Users of a laboratory oven must see its safety warnings each time they open the door. This part carries them on the painted steel front.

- It sits on a flat panel 1.5 mm thick. Datum: the middle of its place there.
- The panel has two holes of 2.5 mm at 40 mm left and right of the datum, on the horizontal centre line. The back of the panel can't be reached when the part goes on.
- Clear field for text between the fixings: at least 65 × 45 mm.
- Room on the panel: 106 × 56 mm about the datum. The door closes about 22 mm in front of the panel; a dome nut on its back, 11.5 mm left of the datum and 30 mm below it, comes within 9 mm of the panel.
- Hands and cloths with solvent pass over it, so it must have no sharp edge.
- It must stay on for the oven's life.
- Yearly need: 400.

A flat plate is enough, since the panel behind it is flat and nothing loads it. I use 5052-H32 aluminium, 1 mm thick, which doesn't rust where the enamel gets scratched. It is laser-cut with its holes, so a change of size needs no tool.

The outline is 102 × 51 mm, inside the room given. Two 2.5 mm holes at ±40 mm match the panel and take 2.4 mm blind rivets, which set from the front. Plate and panel together make a grip of 2.5 mm. Between rivet heads 5 mm wide, 75 mm stays clear for text, over nearly the full height.

The front edge is bevelled by 0.6 mm all round and the corners have a radius of 1 mm, so a cloth doesn't catch. The bevel leaves 0.4 mm of upright edge at the panel.

CAD program (OpenSCAD, mm):

```openscad
// Warning plate.

$fn = 96;

WARNING_PLATE = [102, 51, 1];
WARNING_BEVEL = 0.6;
RIVETS = [[-40, 0], [40, 0]];  // in the warning plate
RIVET_HOLE = 2.5;
CORNER_R = 1;
eps = 0.01;

module bore(d, z0, z1, at = [[0, 0]]) {
    for (p = at)
        translate([p[0], p[1], z0 - eps])
            cylinder(d = d, h = z1 - z0 + 2 * eps);
}

// Rounded plate with a bevel around its top face
module make_plate(w, h, t, r, bevel) {
    hull()
        for (x = [-1, 1], y = [-1, 1])
            translate([x * (w / 2 - r), y * (h / 2 - r), 0]) {
                cylinder(r = r, h = t - bevel);
                translate([0, 0, t - bevel])
                    cylinder(r1 = r, r2 = r - bevel, h = bevel);
            }
}

difference() {
    make_plate(WARNING_PLATE[0], WARNING_PLATE[1], WARNING_PLATE[2],
               CORNER_R, WARNING_BEVEL);
    bore(RIVET_HOLE, 0, WARNING_PLATE[2], RIVETS);
}
```
